A positioner tilts workpieces between two uprights. Design what each upright stands on: the piece that joins it to the welded bed and sets its place.

Datum: the middle of the upright's foot, at the top of the bed's tubes. The tilt axis runs along x.

- Bed: two 60 mm tubes along x, covering y = 200 to 260 on each side. Two cross tubes lie between them at the same height, their centres at x = −45.5 and 49.5.
- Upright's foot: 159 × 420 × 14 mm, the long side along y. M12 × 30 screws pass down through it at x = ±50, y = ±188. Two 10 mm dowels, 30 long and flush with the foot's top, are at x = 0, y = ±188.

The drive can put 3,060 N m about the tilt axis into an upright. Both uprights must line up again after dismantling. We need 200 a year.

The moment pulls on one pair of screws: 3,060 / 0.376 = 8.1 kN, or 4.1 kN for each M12. Tube walls are too thin for such threads, so I put a thick plate on the bed.

It is S235 plate, which welds well, laser-cut to 159 × 500 mm from 20 mm stock. The length lets it lie 50 mm deep on each outer tube. Welding pulls the bed out of true, so 1 mm is milled off the top afterwards, leaving 19 mm. The screws reach 16 mm into it, which is 1.3 diameters, and end short of the tubes.

Screws in clearance holes don't locate anything, so the dowels do. One sits in a round hole. The other sits in a slot, 1 mm longer than wide along the line between them. It still fixes the angle but forgives a small error in their spacing. Both are machined after welding, so that the two uprights share one line.

The part in OpenSCAD (millimetres):

```openscad
// Upright seat.

$fn = 96;
eps = 0.01;

DOWEL_SLIDE = 1;
FACING = 1;
BED_Y = 260;
SEAT_T = 20 - FACING;
UPRIGHT_W = 151;
SOLE_BOLTS = corners_of(100, 376);
SOLE_DOWELS = circle_of(376, 2, 90);  // they put both uprights on one line
SOLE_DOWEL = 10;

length = 2 * BED_Y - 20;
t = SEAT_T;
bolt_d = 12;

function polar(radius, angle) = radius * [cos(angle), sin(angle)];

function circle_of(pcd, count, start = 0) =
    [for (k = [0 : count - 1]) polar(pcd / 2, start + 360 * k / count)];

function corners_of(width, depth) =
    [for (x = [-1, 1], y = [-1, 1]) [x * width / 2, y * depth / 2]];

// Cutters for holes through a plate that stands on z = 0.
module bore(spots, d, depth) {
    for (spot = spots)
        translate([spot.x, spot.y, -eps])
            cylinder(d = d, h = depth + 2 * eps);
}

// The seats of two dowels: the first is round, the second a slot along the line between them.
module hole_and_slot(spots, d, depth) {
    first = spots[0];
    second = spots[1];
    along = (second - first) / norm(second - first);

    bore([first], d, depth);
    hull()
        bore([for (side = [-1, 1]) second + side * DOWEL_SLIDE / 2 * along], d, depth);
}

// A rectangular plate with one size of hole.
module make_plate(size, t, holes = [], d = 0, r = 6) {
    difference() {
        linear_extrude(t)
            offset(r = r)
                square([size.x - 2 * r, size.y - 2 * r], center = true);
        bore(holes, d, t);
    }
}

difference() {
    make_plate([UPRIGHT_W + 8, length], t, SOLE_BOLTS, bolt_d);
    hole_and_slot(SOLE_DOWELS, SOLE_DOWEL, t);
}
```
